A robot's gearbox needs a left outer wall that carries two swing-arm pivots and stops the arms.

Datum: floor under the front pivot; x outward from the middle. Positions y/z, mm.
- Frame face x 36.1: 3 mm dowels −28/21, 18/21; 3 mm screws −34.5/26.5, 18/43, 37/20.5.
- Pivot bushes, 14 outside, at 0/26 and 56/26, ending at x 40.4 and 44.4.
- Shaft-end bushes, 5.5 outside, at −20.8/38 and 35.2/38.
- Gear hub, 9.9, at 35.2/58.5, ending at x 38.7.
- Arms: inner faces x 44.5 front, 48.5 rear. Each has a lug reaching 4 inboard, to radius 13.5, ±15° about the arm. Stop it 5° beyond −60° and +100° from level; the front arm points forward, the rear one back. A stalled drive gives 3.9 N m.
- A tower slides down outside, inner face x 39.4 above z 41; its screw enters at −35.5/44.5.
- The plate closes an opening in the hull's flank, y −38.3 to 66.3 and up to z 48. It continues the hull's outside: x 39, rounded to a 10 mm radius below z 19.
- Ten a year.

Shaft positions matter most here, so all round seats are reamed in one jig after printing in PA12. Each has a lead-in on the inner side, where bushes and dowels enter.

The plate is 2.9 mm thick and pocketed from inside to a 1.5 mm skin. Ribs link the pivots to the shaft seats and run up to the top edge. Bosses 18 mm across lengthen the pivot seats to x 40 and 44. An eye above the top edge carries the gear hub.

Each stop is a 160° arc round its pivot, from radius 10.2 to 13.5 mm, so its two ends serve both limits. It overlaps the lug by 3.5 mm along the axis. At stall the force is 3.9 N m / 11.85 mm = 329 N, over 3.5 × 3.3 mm: 28 MPa, which PA12 bears. A web ties the arc to the pivot boss.

The frame screws are countersunk flush, so that the tower can slide down over the upper one.

CAD program (CadQuery, mm):

```python
"""Left side plate.

x runs to the right here, so the plate lies at negative x and its outer side faces -x; y runs to the rear and z up.
"""

import math
import cadquery as cq

WHEEL_R = 26
AXLE_Z = WHEEL_R
WHEELBASE = 56
ARM_X = 44.5  # inner face of a front arm
REAR_OUT = 4  # the rear arms and their tip wheels stand this much further out
ARM_RANGE = (-60, 100)  # the controller keeps a front and a rear arm's angles under 180 in sum, so that their wheels don't meet
OVERTRAVEL = 5  # from the controller's limit to the stop
GAP = 0.3  # between printed pieces
ARM_MODULE, SLEEVE_TEETH, PINION_TEETH, SERVO_TEETH, ARM_FACE = 1, 24, 24, 17, 5
ARM_MESH = ARM_MODULE * (SLEEVE_TEETH + PINION_TEETH) / 2
SLEEVE_GEAR_X = 30
CROSS_LEAN = 60
CROSS_DY = -ARM_MESH * math.sin(math.radians(CROSS_LEAN))
CROSS_Z = AXLE_Z + ARM_MESH * math.cos(math.radians(CROSS_LEAN))
SERVO_Z = CROSS_Z + ARM_MODULE * (PINION_TEETH + SERVO_TEETH) / 2
LEAD_IN = 0.4
STOP_R0, STOP_R1, STOP_HALF, STOP_CLEAR = 10.2, 13.5, 15, 0.5
END_BUSH = (4, 5.5, 3, 9.5, 0.75)
PIVOT_BUSH_D = 14
PIVOT_FLANGE_T = 1
END_PLAY = 0.1
PIVOT_BUSH_X = SLEEVE_GEAR_X + ARM_FACE + END_PLAY
SERVO_HUB_D = 10
HULL_HALF, HULL_NOSE, HULL_BOTTOM, HULL_CORNER, HULL_BILGE = 39, -49, 9, 11, 10
HULL_TAIL = 75
HULL_TOP = 48
SHELL_SCREW_Y = -35.5
SHELL_SCREW_Z = 44.5
SHELL_BOSS_L = 5
SIDE_X = PIVOT_BUSH_X + PIVOT_FLANGE_T  # inner face
SIDE_Y, SIDE_BOTTOM, SIDE_SKIN, SIDE_RIB = (-38, 66), 14, 1.5, 2.4
PIVOT_BOSS_D, PIVOT_BOSS_X, SERVO_EYE_D = 18, 40, 15
BULKHEAD_Y = (-36.5, 18)
PILLAR_D = 6.6
SIDE_SCREWS = [(-34.5, 26.5), (BULKHEAD_Y[1], 43), (37, 20.5)]  # y and z
DOWELS = [(-28, 21), (BULKHEAD_Y[1], 21)]
DOWEL_D = 3
DOWEL_PLAY = 0.03
PAIRS = {"front": (0, 0, 1), "rear": (WHEELBASE, REAR_OUT, -1)}  # axle y, offset outward, side of the servo
SHELL_WALL = 1.2
FLANK_HALF = 40.6
PILOT_2_2 = 1.7
CLEAR_3 = 3.4
BOSS_2_2 = 5
SUNK_HEAD_D = 6
SIDES = {"left": -1, "right": 1}


def polar(r, angle):
    return r * math.cos(math.radians(angle)), r * math.sin(math.radians(angle))


def flank(x, side=1):
    """A plane across the robot's width whose sketch coordinates are y and z."""
    return cq.Plane.named("YZ", (side * x, 0, 0))


def lead_in(mouth, way, d):
    """The chamfer of a bore that runs from mouth along way."""
    return cq.Solid.makeCone(d / 2 + LEAD_IN, d / 2 - LEAD_IN, 2 * LEAD_IN, cq.Vector(*mouth), cq.Vector(*way))


def link(plane, a, b, width):
    """A bar with round ends from a to b."""
    du, dv = b[0] - a[0], b[1] - a[1]
    return (
        cq.Workplane(plane)
        .center((a[0] + b[0]) / 2, (a[1] + b[1]) / 2)
        .slot2D(math.hypot(du, dv) + width, width, math.degrees(math.atan2(dv, du)))
    )


def discs(plane, centres, d):
    return cq.Workplane(plane).pushPoints(centres).circle(d / 2)


def patch(plane, u0, u1, v0, v1):
    return cq.Workplane(plane).center((u0 + u1) / 2, (v0 + v1) / 2).rect(u1 - u0, v1 - v0)


def sector(plane, centre, r0, r1, a0, a1):
    def at(r, a):
        u, v = polar(r, a)
        return centre[0] + u, centre[1] + v

    middle = (a0 + a1) / 2
    return (
        cq.Workplane(plane)
        .moveTo(*at(r0, a0))
        .threePointArc(at(r0, middle), at(r0, a1))
        .lineTo(*at(r1, a1))
        .threePointArc(at(r1, middle), at(r1, a0))
        .close()
    )


def hull_body():
    return (
        cq.Workplane("XY", origin=(0, (HULL_NOSE + HULL_TAIL) / 2, HULL_BOTTOM))
        .box(2 * HULL_HALF, HULL_TAIL - HULL_NOSE, HULL_TOP - HULL_BOTTOM, centered=(True, True, False))
        .edges("|Z")
        .fillet(HULL_CORNER)
        .faces("<Z")
        .edges()
        .fillet(HULL_BILGE)
    )


PIVOTS = [(y, AXLE_Z) for y, _, _ in PAIRS.values()]
CROSS_AXES = [(y + CROSS_DY, CROSS_Z) for y, _, _ in PAIRS.values()]


def side_bores(side):
    """What is reamed in a side plate, in one jig."""
    servo = [(y + CROSS_DY, SERVO_Z) for y, _, servo_side in PAIRS.values() if servo_side == side]
    return (PIVOTS, PIVOT_BUSH_D), (CROSS_AXES, END_BUSH[1]), (servo, SERVO_HUB_D), (DOWELS, DOWEL_D + DOWEL_PLAY)


side = SIDES["left"]

way, inner = (side, 0, 0), flank(SIDE_X, side)
low, high = ARM_RANGE[0] - OVERTRAVEL - STOP_HALF, ARM_RANGE[1] + OVERTRAVEL + STOP_HALF
stops = {"front": (-180 - low, 180 - high), "rear": (high, 360 + low)}
servo_y = next(y + CROSS_DY for y, _, servo_side in PAIRS.values() if servo_side == side)
shell_screw, pad = [(SHELL_SCREW_Y, SHELL_SCREW_Z)], flank(FLANK_HALF - SHELL_WALL, side)

plate = patch(inner, *SIDE_Y, SIDE_BOTTOM, HULL_TOP).extrude(side * HULL_HALF).intersect(hull_body())

# pockets between the rim, the bosses and the ribs that join them
depth = side * (HULL_HALF - SIDE_SKIN - SIDE_X)
pockets = patch(inner, SIDE_Y[0] + SIDE_RIB, SIDE_Y[1] - SIDE_RIB, DOWELS[0][1], HULL_TOP - SIDE_RIB).extrude(depth)
for centres, d in (
    (PIVOTS, PIVOT_BOSS_D + 2),
    (CROSS_AXES, END_BUSH[3] + 2),
    (SIDE_SCREWS + shell_screw, PILLAR_D + 2),
    (DOWELS, PILLAR_D + 2),
):
    pockets = pockets.cut(discs(inner, centres, d).extrude(depth))
for a, b in (*zip(PIVOTS, CROSS_AXES), (SIDE_SCREWS[1], DOWELS[1]), *(((y, z), (y, HULL_TOP)) for y, z in CROSS_AXES)):
    pockets = pockets.cut(link(inner, a, b, 2 * SIDE_RIB).extrude(depth))
plate = plate.cut(pockets)

r, foot = SERVO_EYE_D / 2, HULL_TOP
eye_t = side * (HULL_HALF - GAP - SIDE_X)
plate = plate.union(
    cq.Workplane(inner)
    .polyline([(servo_y - 1.5 * r, foot), (servo_y + 1.5 * r, foot), (servo_y + r, SERVO_Z), (servo_y - r, SERVO_Z)])
    .close()
    .extrude(eye_t)
)
plate = plate.union(discs(inner, [(servo_y, SERVO_Z)], SERVO_EYE_D).extrude(eye_t))

for pair, (y, out, _) in PAIRS.items():  # pivot bosses, each with the stop for its arm
    axle = (y, AXLE_Z)
    boss_l = side * (PIVOT_BOSS_X + out - SIDE_X)
    stop_l = side * (ARM_X + out - STOP_CLEAR - SIDE_X)
    plate = plate.union(discs(inner, [axle], PIVOT_BOSS_D).extrude(boss_l))
    plate = plate.union(sector(inner, axle, PIVOT_BOSS_D / 2, STOP_R0, *stops[pair]).extrude(boss_l))  # a web ties the stop to its boss
    plate = plate.union(sector(inner, axle, STOP_R0, STOP_R1, *stops[pair]).extrude(stop_l))

plate = plate.union(discs(pad, shell_screw, BOSS_2_2).extrude(-side * SHELL_BOSS_L))  # the shell's screw clamps it on a pad
plate = plate.cut(discs(pad, shell_screw, PILOT_2_2).extrude(-side * SHELL_BOSS_L))

for centres, d in side_bores(side):
    plate = plate.cut(discs(inner, centres, d).extrude(side * ARM_X))
    for y, z in centres:
        plate = plate.cut(cq.Workplane(obj=lead_in((side * SIDE_X, y, z), way, d)))

plate = (
    plate.copyWorkplane(cq.Workplane("ZY", origin=(side * HULL_HALF, 0, 0)))
    .pushPoints([(z, y) for y, z in SIDE_SCREWS])
    .cskHole(CLEAR_3, SUNK_HEAD_D, 90)  # the shell slides down over the heads
)

result = plate
```
